This is the crosspiece between a drawer and the cupboard below it, in a solid-timber cabinet. It keeps two uprights at their distance and fills the strip that shows between the fronts.

The uprights' faces are 827.5 mm apart and each upright is 15 mm thick. One of them has another rail entering its far face at the same height, so the two joints share that thickness. Taking the rail's mid-height as datum, the drawer front's lower edge is 9.5 mm above it and the doors' upper edge 9.5 mm below; leave about 2 mm of gap to each. The drawer box passes 11.5 mm above the datum. The drawer hangs on its own slides, so the rail carries only itself. Its front is flush with the uprights. Yearly need: 1,000.

With no drawer to carry, the rail is a tie and a visible edge. I use solid mahogany, 60 mm deep and 15 mm thick, with the grain along its length so that the distance between the uprights doesn't change with the seasons. The 15 mm leaves 2 mm to the drawer front and 2 mm to the doors.

Each end has a stub tenon 5 mm long, cut on the router and glued. Two rails meet in one 15 mm upright, so 5 mm from each side, with 0.5 mm of glue room, leaves a 4 mm web. Tenons of 7 mm with the same room would cut the upright through.

The tenon is 30 mm wide, with a 15 mm shoulder at front and rear. The front shoulder hides the joint. The inner corners have a 3.5 mm radius, which a router cutter leaves anyway.

The part in CadQuery (millimetres):

```python
"""Drawer rail."""

import cadquery as cq

WIDTH = 1700
BOARD = 15
RAIL_W = 60
TENON = 5
SHOULDER = 15
CORNER_R = 3.5
BAY = (WIDTH - 3 * BOARD) / 2


def tenoned(length, width, tenon):
    """Outline of a board with a shouldered tenon at each end."""
    x, y = (length + tenon) / 2, (width - SHOULDER) / 2
    roots = cq.selectors.BoxSelector((-x, -y, -1), (x, y, 1))
    return (
        cq.Sketch()
        .rect(length, width)
        .rect(length + 2 * tenon, width - 2 * SHOULDER)
        .clean()
        .vertices(roots)
        .fillet(CORNER_R)
        .reset()
    )


result = (
    cq.Workplane("XY")
    .placeSketch(tenoned(BAY, RAIL_W, TENON))
    .extrude(BOARD / 2, both=True)
)
```
